An engine bay needs a fold-down door that also lets cooling air in, through at least 0.025 m². Lengths are from the opening's rear edge, heights from the ground, widths from the machine's middle. The opening is 368 mm long. It starts 543.5 mm up in a vertical face 545 mm out, follows the hood's slope from 955 mm high to a level top 1,030 mm high and 475 mm out, and ends 133.5 mm out. Hinges sit at 71.5 and 301.5 mm, each with two screws 40 mm apart at a height of 564 mm. Latch keepers sit at 56.5 and 316.5 mm, with screws 160 and 176 mm out. A 40 mm exhaust pipe, which shakes with the engine, ends just inside at 73.5 mm, 892 mm high. A sheet cowl, 80 mm wide and from 860 to 930 mm high, is welded on the door's outside over the pipe's end. The hot silencer is 105 mm behind the face. Outdoor use; 60 a year.

The door continues the hood's outline, so it is one strip of 2 mm DC01 with two bends, cut by laser and powder coated. The two folds also stiffen it, and no frame is needed.

It is 365 mm long, which leaves 1.5 mm at each end of the opening, and 3 mm at the lower and upper edges.

Air enters through five bands of fifteen slots, 34 x 11 mm each: 75 x 374 mm² = 0.028 m². They end 852 mm above the ground, below the exhaust. There a 56 mm hole leaves 8 mm all round the 40 mm pipe, so the engine can shake without touching the door.

Hinges and keepers are held by 4.8 mm tapping screws in 3.8 mm pilot holes, which the laser cuts with the outline, so nothing has to be marked out at assembly.

CAD program (FreeCAD, mm):

```python
"""Right engine door. x runs forward, and the opening's rear edge lies at x = 773.5; y = 0 is the machine's middle, with the door on the -y side; z is the height from the ground."""

import FreeCAD as App
import Part
from FreeCAD import Vector

PILOT = 3.8
SKIN, SKIN_R = 2, 3  # sheet of hoods and covers, its bend radius
FRONT_Y, FRONT_TOP, EAVE_Z, RIDGE_Y = 545, 1030, 955, 475
DOOR_X, DOOR_LOW, SPINE_Y = (775, 1140), 545, 135
HINGE_X, LATCH_X, EXHAUST = (845, 1075), (830, 1090), (847, 892)
LEAF_HOLES = [(-20, 19), (20, 19)]
KEEPER_HOLES = [(25, 0), (41, 0)]
UP = Vector(0, 0, 1)
AHEAD = Vector(1, 0, 0)
LEFT = Vector(0, 1, 0)


def folded(a, b, path, t, r):
    """A strip from x = a to b that is folded to the left along the path of (y, z) points; its thickness lies to the left."""
    near = [Vector(a, y, z) for y, z in path]
    lefts = [AHEAD.cross(q - p).normalize() for p, q in zip(near, near[1:])]
    far = [p + (n + m) * (t / (1 + n.dot(m))) for p, n, m in zip(near, lefts[:1] + lefts, lefts + lefts[-1:])]
    strip = Part.Face(Part.makePolygon(near + far[::-1] + near[:1])).extrude(AHEAD * (b - a))
    for corners, radius in ((near[1:-1], r + t), (far[1:-1], r)):
        middles = [p + AHEAD * ((b - a) / 2) for p in corners]
        bends = [e for e in strip.Edges if any((e.CenterOfMass - m).Length < 0.01 for m in middles)]
        strip = strip.makeFillet(radius, bends)
    return strip


def pierce(d, points, axis, depth=6):
    """Cutters for holes through a sheet, square to it."""
    return [Part.makeCylinder(d / 2, 2 * depth, p - axis * depth, axis) for p in points]


def other_hand(shape):
    return shape.mirror(Vector(0, 0, 0), LEFT)


def engine_door():
    """Five bands of slots let the cooling air through."""
    rows = range(-7, 8)
    slots = [Part.makeBox(34, SKIN + 1, 11, Vector(x - 17 + 7 * max(abs(k) - 4, 0), FRONT_Y - SKIN - 0.5, 735 + 16 * k - 5.5))
             for x in range(835, 1100, 56) for k in rows]
    door = folded(*DOOR_X, [(FRONT_Y, DOOR_LOW + 1.5), (FRONT_Y, EAVE_Z), (RIDGE_Y, FRONT_TOP), (SPINE_Y + 1.5, FRONT_TOP)], SKIN, SKIN_R)
    hinges = [Vector(x + u, FRONT_Y, DOOR_LOW + v) for x in HINGE_X for u, v in LEAF_HOLES]
    latches = [Vector(x - v, SPINE_Y + u, FRONT_TOP) for x in LATCH_X for u, v in KEEPER_HOLES]
    return door.cut(slots + pierce(PILOT, hinges, LEFT) + pierce(PILOT, latches, UP))


exhaust = pierce(56, [Vector(EXHAUST[0], -FRONT_Y, EXHAUST[1])], LEFT)
result = other_hand(engine_door()).cut(exhaust)
Part.show(result)
```
